Two mirrored gear trains of a toy robot lie in a box split through their axles, and this is the upper half. From the wheel axle (y forward, z up), steel pins of 2 x 24 mm lie at y -13.5 and -24. The 3 mm axles turn in the split out to x ±30, with 2.2 mm inner ends. Gears fill x 1.6 to 21.8 on each side; they reach 6.5 mm from the rear pins and 7.9 mm from the front ones, and the encoder discs reach 10.4 mm from the axles. Motors with cans 20.1 x 15.1 x 25 mm and 6.1 mm bosses lie at x ±11.5, z 9, fronts at y -32.5, terminals to the rear. Four 2.6 mm screws come from the lower half at (±27, -7.5) and (±27, -52). An encoder board lies at z 13.2 with screws at (0, ±7); its light barriers, 6.4 x 4.2 mm, hang through at x ±5.6, y 0, and its socket's five pins at x 13, 2 mm apart in a row along y, centred on y 0. Eight 1.1 mm wires run forward over the motors. Each wheel, at x ±35.5, can push up with 103 N. 60,000 a year.

The axles and gear pins lie in the split, so this half can be laid upside down and filled with motors, gears and axles before it is closed. It is injection-moulded ABS with 1.6 mm walls and opens straight toward the split.

The wheels push upward into this half. The axle bearings therefore run out to x 30 as half tubes with walls of 1.7 mm over the axle and 1.9 mm at the split, each with an upright rib above it. A wall 3.2 mm thick between the trains carries the inner axle ends and the encoder board's screws.

The roof is 18.2 mm high over the motors and slopes down to 13.2 mm in front, where the board lies. Windows let the light barriers and the socket's pins through. Slots in the front motor wall, open to the split, let each motor boss drop in, and rear windows clear the terminals.

Two fences on the roof, 10.8 mm apart, hold the eight wires side by side.

CAD program (CadQuery, mm):

```python
"""Gearbox top."""

import math
import cadquery as cq

SIDES = (-1, 1)  # left, right; the head points to +y
WALL = 2
THIN = 1.6
DRAFT, PIN_DRAFT, SHUT_DRAFT = 1, 0.6, 3
GAP = 0.1  # between mouldings that only meet
CORNER = 0.8
ROOT = 0.5
BIG = dict(d=2.6, length=10, head=4.9, high=2.1, pilot=2.1, clear=3, boss=5.4)
SMALL = dict(d=2.2, length=6.5, head=4.2, high=1.8, pilot=1.75, clear=2.6, boss=4.6)
FENCE_X, FENCE_H, FENCE_L = 5.4, 4.6, 9  # the fences on the roof, which keep the wires side by side
MODULE = 0.5
WORM_WHEEL = 24
PINION_1 = 12
IDLER = 30
PINION_2 = 18
OUTPUT = 36
WORM_R = 3
AXLE_D = 3
DOG_SEAT_D = 2.2
PIN_D = 2
PIN_L = 24
PLAY = 0.12
IDLER_Y = -MODULE * (PINION_2 + OUTPUT) / 2  # from the axle
WORM_Y = IDLER_Y - MODULE * (PINION_1 + IDLER) / 2
MOTOR_X, MOTOR_Y, MOTOR_Z = 11.5, WORM_Y - 8.5, MODULE * WORM_WHEEL / 2 + WORM_R
MOTOR_FLATS = 15.1
MOTOR_L = 25
MOTOR_BOSS = 6.1
MOTOR_TAB_X = 6.6
GEAR_ROOM = (1.6, 21.8)
CLUTCH_X = 8
VANE_R = (7.8, 10.4)
DISC_X = 5.6
FORK = (6.4, 4.2, 5.4)
ROOF_Y, ROOF_Z = -13, 13.2  # the low front of the gearbox's roof, on which the encoder board lies
BOX_TOP = MOTOR_Z + MOTOR_FLATS / 2 + 0.05 + THIN  # its top over the motors
BOX_FRONT, BOX_BACK, BOX_FLANGE, BEARING_X = VANE_R[1] + 0.6, MOTOR_Y - MOTOR_L - GAP, 2.4, 30
BOX_SCREWS = [(s * 27, y) for y in (-7.5, -52) for s in SIDES]
PH_PITCH = 2
ENCODER_PORT = (5, 13, 0, 90)
ENCODER_SCREWS = [(0, e * 7) for e in SIDES]


def tan(degrees):
    return math.tan(math.radians(degrees))


def block(x0, x1, y0, y1, z0, z1, draft=PIN_DRAFT):
    """A block that has its size at z0 and narrows toward z1."""
    w, l, d = abs(x1 - x0), abs(y1 - y0), abs(z1 - z0) * tan(draft)
    return (
        cq.Workplane("XY", origin=((x0 + x1) / 2, (y0 + y1) / 2, z0))
        .rect(w, l)
        .workplane(offset=z1 - z0)
        .rect(w - 2 * d, l - 2 * d)
        .loft(ruled=True)
    )


def post(x, y, z0, z1, d, draft=PIN_DRAFT):
    """A round post that has the diameter d at z0 and narrows toward z1."""
    high = abs(z1 - z0)
    return cq.Solid.makeCone(d / 2, d / 2 - high * tan(draft), high, cq.Vector(x, y, z0), cq.Vector(0, 0, z1 - z0))


def rod(start, way, d, length):
    return cq.Solid.makeCylinder(d / 2, length, cq.Vector(*start), cq.Vector(*way))


def slab(corners, x0=-80, x1=80):
    """An outline of y, z corners, drawn out along x."""
    return cq.Workplane("YZ", origin=(x0, 0, 0)).polyline(corners).close().extrude(x1 - x0)


def pilot(x, y, z, way, screw, depth=None):
    """The hole for a thread-forming screw in a boss that ends at z."""
    return post(x, y, z - way * 0.5, z + way * (depth or screw["length"] - 0.8), screw["pilot"] + GAP)


def fences(y, z):
    """Two ribs between which the wires to the head lie."""
    return [block(side * FENCE_X, side * (FENCE_X + THIN), y - FENCE_L / 2, y + FENCE_L / 2, z - 0.5, z + FENCE_H) for side in SIDES]


def shaft_seats():
    """Bores for axles and gear pins, which lie in the split of the gearbox."""
    reach = PIN_L + 2 * GAP
    axles = [rod((side * (CLUTCH_X - 1), 0, 0), (side, 0, 0), AXLE_D + PLAY, BEARING_X + 1 - CLUTCH_X) for side in SIDES]
    return [*axles, rod((-CLUTCH_X, 0, 0), (1, 0, 0), DOG_SEAT_D + PLAY, 2 * CLUTCH_X), *(rod((-reach, y, 0), (1, 0, 0), PIN_D + PLAY / 2, 2 * reach) for y in (IDLER_Y, WORM_Y))]


def gearbox_flange():
    """The rim along the split, with the axle bearings and the ears for the screws."""
    side_x = GEAR_ROOM[1] + THIN
    outline = (
        cq.Sketch()
        .push([(0, (WORM_Y + IDLER_Y) / 2)])
        .rect(2 * (PIN_L + 1.6), IDLER_Y - WORM_Y + 6)
        .reset()
        .vertices()
        .fillet(1)
        .reset()
        .push([(x - math.copysign(3, x), y) for x, y in BOX_SCREWS])
        .slot(6, BIG["boss"] + 0.6)
        .reset()
        .clean()
    )
    flange = cq.Workplane("XY").placeSketch(outline).extrude(BOX_FLANGE)
    for side in SIDES:
        flange = flange.union(rod((side * (side_x - 1), 0, -0.2), (side, 0, 0), AXLE_D + 2 * WALL, BEARING_X - side_x + 1))
    return flange.cut(block(-40, 40, -70, 30, 0, -10, 0))


def roof_windows():
    """For the two photo-interrupters, and for the pins of the encoder board's socket."""
    (w, l, _), (ways, x, y, _) = FORK, ENCODER_PORT
    forks = [block(side * DISC_X - w / 2 - 0.3, side * DISC_X + w / 2 + 0.3, -l / 2 - 0.3, l / 2 + 0.3, ROOF_Z, ROOF_Z - THIN - 1, -DRAFT) for side in SIDES]
    return [*forks, block(x - 1.3, x + 1.3, y - ways * PH_PITCH / 2 - 0.5, y + ways * PH_PITCH / 2 + 0.5, ROOF_Z, ROOF_Z - THIN - 1, -DRAFT)]


def roofed(x0, x1, y0, y1, under, radius):
    """A rounded room between these walls that reaches from the split to so far under the roof's top, which falls from the motors to the encoder board."""
    roof = [(BOX_BACK - 5, BOX_TOP), (MOTOR_Y + THIN, BOX_TOP), (ROOF_Y, ROOF_Z), (BOX_FRONT + 5, ROOF_Z)]
    return (
        block(x0, x1, y0, y1, 0, BOX_TOP + 1)
        .intersect(slab([*((y, z - under) for y, z in roof), (BOX_FRONT + 5, -1), (BOX_BACK - 5, -1)]))
        .edges("not <Z")
        .fillet(radius)
    )


def terminal_window(side):
    return block(side * MOTOR_X - MOTOR_TAB_X - 1.8, side * MOTOR_X + MOTOR_TAB_X + 1.8, BOX_BACK - 4, BOX_BACK + 1, 0, MOTOR_Z + MOTOR_BOSS / 2 + 0.3, SHUT_DRAFT)


(inside, outside), wall_y, side_x = GEAR_ROOM, MOTOR_Y + THIN, GEAR_ROOM[1] + THIN
fence_y = MOTOR_Y - FENCE_L

top = roofed(-side_x, side_x, BOX_BACK - THIN, BOX_FRONT + THIN, 0, CORNER + THIN)
for fence in fences(fence_y, BOX_TOP):
    top = top.union(fence)
fence_roots = cq.selectors.BoxSelector(
    (-FENCE_X - THIN - 1, fence_y - FENCE_L / 2 - 1, BOX_TOP - 0.1),
    (FENCE_X + THIN + 1, fence_y + FENCE_L / 2 + 1, BOX_TOP + 0.1),
)
top = top.edges(fence_roots).fillet(ROOT)

top = top.union(gearbox_flange())
for side in SIDES:
    top = top.union(block(side * outside, side * (BEARING_X - 0.3), -THIN / 2, THIN / 2, 1, 9))  # ribs over the axle bearings
for x, y in BOX_SCREWS:
    top = top.union(post(x, y, 0, BIG["length"] - 1, BIG["boss"]))

for side in SIDES:
    x = side * MOTOR_X
    top = (
        top.cut(roofed(side * inside, side * outside, wall_y, BOX_FRONT, THIN, CORNER))
        .cut(roofed(side * (inside - 0.4), side * outside, BOX_BACK - 0.15, MOTOR_Y + 0.15, THIN, CORNER))
        .cut(rod((x, MOTOR_Y - 1, MOTOR_Z), (0, 1, 0), MOTOR_BOSS + GAP, 4))
        .cut(block(x - MOTOR_BOSS / 2 - 0.15, x + MOTOR_BOSS / 2 + 0.15, MOTOR_Y - 1, wall_y + 1, 0, MOTOR_Z))
        .cut(terminal_window(side))
    )

for x, y in ENCODER_SCREWS:
    top = top.union(post(x, y, ROOF_Z - 7, ROOF_Z - 1, SMALL["boss"], -DRAFT))
for opening in [*shaft_seats(), *roof_windows()]:
    top = top.cut(opening)
for x, y in BOX_SCREWS:
    top = top.cut(pilot(x, y, 0, 1, BIG, 8.2))
for x, y in ENCODER_SCREWS:
    top = top.cut(pilot(x, y, ROOF_Z, -1, SMALL))

result = top
```
